Heat from a motor's power stage has to cross from the back of its circuit board to a cast cover.

- Board side: phase copper, live at up to 58 V.
- Cover side: the flat top of a metal boss, 18 x 10 mm.
- The gap between them is 0.8 mm once the cover is screwed down, and varies a little from unit to unit.
- The board is held only by four screws on a 27 mm square, two of them beside the boss, and must not be bowed.
- The part has to stay on the cover while that is turned over and fitted.
- Board temperature up to about 80 °C.
- 30,000 a year, and replaceable in service.

The copper is live and the cover is not, so the filler must insulate as well as conduct heat. Filled silicone sheet does both and stands 80 °C easily.

It is 1 mm thick, so the 0.8 mm gap squeezes it by a fifth. That keeps both faces wetted when the gap comes out slightly wide, and a soft sheet does so without bowing the board between its screws. Grease could not bridge this gap, and a hard insulator would need both faces to meet exactly.

The outline repeats the boss's top, 18 x 10 mm, since material beyond it would carry no heat. Corners of 1 mm radius suit the steel-rule die. The sheet's own tack holds it on the boss during assembly, with no glue layer in the heat's way.

The part in build123d (millimetres):

```python
"""Thermal pad."""

from build123d import *

PAD_W = 18
PAD_H = 10
PAD_T = 1


def both_sides(half):
    """A whole outline from its upper half."""
    return [(x, -y) for x, y in half] + half[::-1]


def outline(points, plane=Plane.XY, radius=0):
    """A face inside these corners, which may be rounded."""
    turn = sum(a[0] * b[1] - a[1] * b[0] for a, b in zip(points, [*points[1:], points[0]]))
    with BuildSketch(plane) as sketch:
        Polygon(*(points if turn > 0 else points[::-1]), align=None)
        if radius:
            fillet(sketch.vertices(), radius)
    return sketch.sketch


def box_outline(at, size, more=0):
    return [(at[0] + x, at[1] + y) for x, y in both_sides([(-size[0] / 2 - more, size[1] / 2 + more), (size[0] / 2 + more, size[1] / 2 + more)])]


with BuildPart() as pad:
    extrude(outline(box_outline((0, 0), (PAD_W, PAD_H)), radius=1), PAD_T)

result = pad.part
```
